A laptop has to stand higher than a cabinet roof and slope towards the person typing. The piece between them rests on the roof's sealing washers and is held by four M5 screws from inside the cabinet, 102 mm apart across and 110 mm front to back. On top lies a metal stand, tilted 16 degrees, with four M4 screws 174 mm apart across. Two hook-and-loop straps, 50 mm wide and 1.5 mm thick like the washers, pass under the piece from front to back, in line with the roof screws, with a hole round each washer, and go round it and the stand.

From the front roof screws, the stand's front pair is 12 mm nearer the operator and 98 mm up; the rear pair is 124 mm further back and 137 mm up. Laptop and stand weigh about 2 kg, and a leaning hand adds 50 N. It is used outdoors in sun and showers. Two a year.

The load is small, and the shape follows two odd screw patterns and a slope. At two a year, printing needs no tooling. PETG stands warm sun better than PLA, which softens near 60 °C.

It is an open box, 190 mm wide and 182 mm deep, with 3 mm walls. The rim rises from 88 mm at the front to 140 mm at the back and carries the stand all round. A rib down the middle stiffens the floor and supports the stand between the side walls.

Four bosses in the floor take M5 heat-set inserts from below, so the screws can come up from the cabinet. Four 14 mm square columns hold M4 inserts, set square to the slope. The columns start at the floor, so the part prints upright without supports. The rim is 0.08 mm low to leave room for the layer steps. Two 4 mm holes near the front let rain out.

The model, in FreeCAD:

```python
"""Riser. An open box with a sloping rim and one rib; heat-set inserts in its floor take the screws from inside the cabinet, those in four columns the stand's.

x = 0 is its middle and z = 0 its underside, which lies on the washers. y runs away from the operator; the front roof screws are at y = -95.
CAB_Z, NOSE and deck_z count heights from the ground.
"""

import math
import FreeCAD as App
import Part
from FreeCAD import Vector

SHEET = 2.5
CAB = 400
CAB_Z = 931
CAB_ROOF = CAB_Z + CAB / 2
STRAP_T = 1.5
SLOPE = 16
NOSE = (-178, 1217)
RISER_W, RISER_Y, RISER_BEVEL, RISER_WALL = 190, (-142, 40), (18, 26), 3
RISER_Z = CAB_ROOF + STRAP_T
STRAP_X = 51
RISER_SCREWS = [(x, y) for x in (-STRAP_X, STRAP_X) for y in (-95, 15)]
RISER_DRAINS, DRAIN_D = [(x, RISER_Y[0] + 12) for x in (-12, 12)], 4
PAD = (40, 50, 4)  # hook-and-loop, both halves
STAND_SCREWS, STAND_BOSS = [(x, y) for x in (-87, 87) for y in (72, 213)], 14
STAND_UNDER = PAD[2] + SHEET  # from the laptop's underside to the stand's


def about(size, middle=0):
    return middle - size / 2, middle + size / 2


def block(xs, ys, zs):
    return Part.makeBox(xs[1] - xs[0], ys[1] - ys[0], zs[1] - zs[0], Vector(xs[0], ys[0], zs[0]))


def rod(d, length, at=(0, 0, 0)):
    return Part.makeCylinder(d / 2, length, Vector(*at))


def rounded_prism(face, height, radius):
    """The face extruded upwards, with its upright edges rounded."""
    prism = face.extrude(Vector(0, 0, height))
    upright = [e for e in prism.Edges if abs(e.Vertexes[0].Z - e.Vertexes[-1].Z) > height / 2]
    return prism.makeFillet(radius, upright)


def deck_z(y, below):
    """Height at y of the plane that lies so far below the laptop's underside."""
    return NOSE[1] + (y - NOSE[0]) * math.tan(math.radians(SLOPE)) - below / math.cos(math.radians(SLOPE))


def on_deck(x, y, z=0):
    """The place at x, y up the slope from the laptop's nose, and z above its underside."""
    nose = App.Placement(Vector(0, *NOSE), App.Rotation(Vector(1, 0, 0), SLOPE))
    return nose * App.Placement(Vector(x, y, z), App.Rotation())


(front, back), (bx, by), w = RISER_Y, RISER_BEVEL, RISER_W / 2
rim = lambda y: deck_z(y, STAND_UNDER + 0.08) - RISER_Z  # room for the steps of the layers
inserts = [App.Placement(Vector(0, 0, -RISER_Z), App.Rotation()) * on_deck(x, y, -STAND_UNDER) for x, y in STAND_SCREWS]

corners = [(-w + bx, front), (w - bx, front), (w, front + by), (w, back), (-w, back), (-w, front + by)]
plan = Part.Face(Part.makePolygon([Vector(x, y, 0) for x, y in corners + corners[:1]]))
riser = rounded_prism(plan, rim(back), RISER_WALL + 1)

cavity = rounded_prism(plan.makeOffset2D(-RISER_WALL), rim(back), 1)
cavity = cavity.cut(block(about(RISER_WALL), (front, back), (-1, rim(back) + 1)))
riser = riser.cut(cavity.translated(Vector(0, 0, RISER_WALL)))

for place in inserts:
    riser = riser.fuse(block(about(STAND_BOSS, place.Base.x), about(STAND_BOSS, place.Base.y + 1.5), (0, rim(back))))
riser = riser.removeSplitter()
for place in inserts:
    riser = riser.cut(Part.makeCylinder(5 / 2, 10, place.Base, place.Rotation.multVec(Vector(0, 0, -1))))

slope = [(front, rim(front)), (back, rim(back)), (front, rim(back)), (front, rim(front))]
above = Part.Face(Part.makePolygon([Vector(-RISER_W, y, z) for y, z in slope]))
riser = riser.cut(above.extrude(Vector(2 * RISER_W, 0, 0)))

for x, y in RISER_SCREWS:
    riser = riser.fuse(rod(15, 14, (x, y, 0))).removeSplitter()
    riser = riser.cut(rod(6, 10, (x, y, 0)))
for x, y in RISER_DRAINS:
    riser = riser.cut(rod(DRAIN_D, RISER_WALL, (x, y, 0)))

result = riser.removeSplitter()
Part.show(result)
```
